- Two of these hold a hydrogen cylinder, 182 mm across and 6 kg with its valve, lying in a portable power station. Users lift it straight up and out by hand.
- All sizes are from the cylinder's axis. The tray floor is 103 mm below, with M4 threads 16 mm to each side. Free width is 116 mm each way, but on one side only 98 at the floor.
- Rubber pads 3 mm thick go between this part and the cylinder.
- A 25 mm webbing strap runs over the cylinder and loops round an anchor on each side. Nothing may cut it.
- A 20 g knock gives 6 × 9.81 × 20 = 1.2 kN, so 600 N each, down or sideways, where a yoke at the cylinder's neck helps. Upward it doesn't, and the cradle nearer the heavy valve end takes two thirds, 800 N. The cylinder must stay put; a lasting bend is allowed.
- Outdoors under cover, −10 to 40 °C.
- 2,400 a year.

The cylinder has to centre itself when lowered in and leave upward without hindrance. A trough with two flanks at 45° does that. I fold it from 3 mm 5052 sheet, 45 mm wide, with four 45° bends, and tumble it so that no edge cuts the strap.

The flanks lie 94 mm from the axis: 91 mm of cylinder and 3 mm of pad. Above them the sheet turns upright into ears that end 5 mm below the axis. Each ear has a 31 × 5 mm slot for the 25 mm strap, under a bar 12 mm high.

Up, down or sideways, the knock takes the sheet past yield. Upward, each ear of the cradle nearer the valve takes 400 N, about 80 mm out from its screw: 400 × 80 / 61 mm³ = 520 MPa, well past yield. The cradle will bend, but its ears fold inward and meet the cylinder after about 3 mm. I accept that damage; whether the cylinder stays put has to be tested.

The model, in FreeCAD:

```python
"""Cradle. A trough with two padded flanks and an ear for the strap on each side; about the cylinder's axis."""

import FreeCAD as App
import Part
from FreeCAD import Vector
from math import sqrt

SIDES = (-1, 1)
CLEAR = {3: 3.4, 4: 4.5, 5: 5.5, 6: 6.4}
PLATE = 2
HEAVY = 3
TRAY_Z = -215
FLOOR = TRAY_Z + PLATE
TANK_D = 182
TANK_Z = -110
CRADLE_W = 45
PAD_T = 3
CRADLE_HALF = TANK_D / 2 + PAD_T
EAR_TOP = -5
EAR_BAR = 12
STRAP_W = 25
CRADLE_SCREW_X = 16


def mirrored(half):
    """The corners of one half, followed by those of the other."""
    return [*half, *((-x, z) for x, z in half[::-1])]


def trough(flank, floor, radius):
    """A solid block with upright and 45 degree flanks around the cylinder, rounded at the bends."""
    corners = mirrored([(-flank, EAR_TOP), (-flank, flank * (1 - sqrt(2))), (-flank * sqrt(2) - floor, floor)])
    points = [Vector(x, -CRADLE_W / 2, z) for x, z in corners]
    block = Part.Face(Part.makePolygon(points + points[:1])).extrude(Vector(0, CRADLE_W, 0))
    bends = [e for e in block.Edges
             if abs(e.CenterOfMass.y) < 0.01 and e.CenterOfMass.z < EAR_TOP - 0.01]
    return block.makeFillet(radius, bends)


def slot(width, height, z):
    """A slot along Y at that height, through both ears."""
    r, y, x = height / 2, (width - height) / 2, -TANK_D
    wire = Part.Wire([
        Part.LineSegment(Vector(x, -y, z - r), Vector(x, y, z - r)).toShape(),
        Part.Arc(Vector(x, y, z - r), Vector(x, y + r, z), Vector(x, y, z + r)).toShape(),
        Part.LineSegment(Vector(x, y, z + r), Vector(x, -y, z + r)).toShape(),
        Part.Arc(Vector(x, -y, z + r), Vector(x, -y - r, z), Vector(x, -y, z - r)).toShape(),
    ])
    return Part.Face(wire).extrude(Vector(2 * TANK_D, 0, 0))


floor = FLOOR - TANK_Z
cradle = trough(CRADLE_HALF + HEAVY, floor, 2 * HEAVY).cut(trough(CRADLE_HALF, floor + HEAVY, HEAVY))

ear_corners = [e for e in cradle.Edges
               if e.CenterOfMass.z > EAR_TOP - 0.01 and e.Length < HEAVY + 0.01]
cradle = cradle.makeFillet(6, ear_corners)

cradle = cradle.cut(slot(STRAP_W + 6, 5, EAR_TOP - EAR_BAR - 2.5))
for side in SIDES:
    cradle = cradle.cut(Part.makeCylinder(CLEAR[4] / 2, HEAVY, Vector(side * CRADLE_SCREW_X, 0, floor)))

result = cradle
Part.show(result)
```
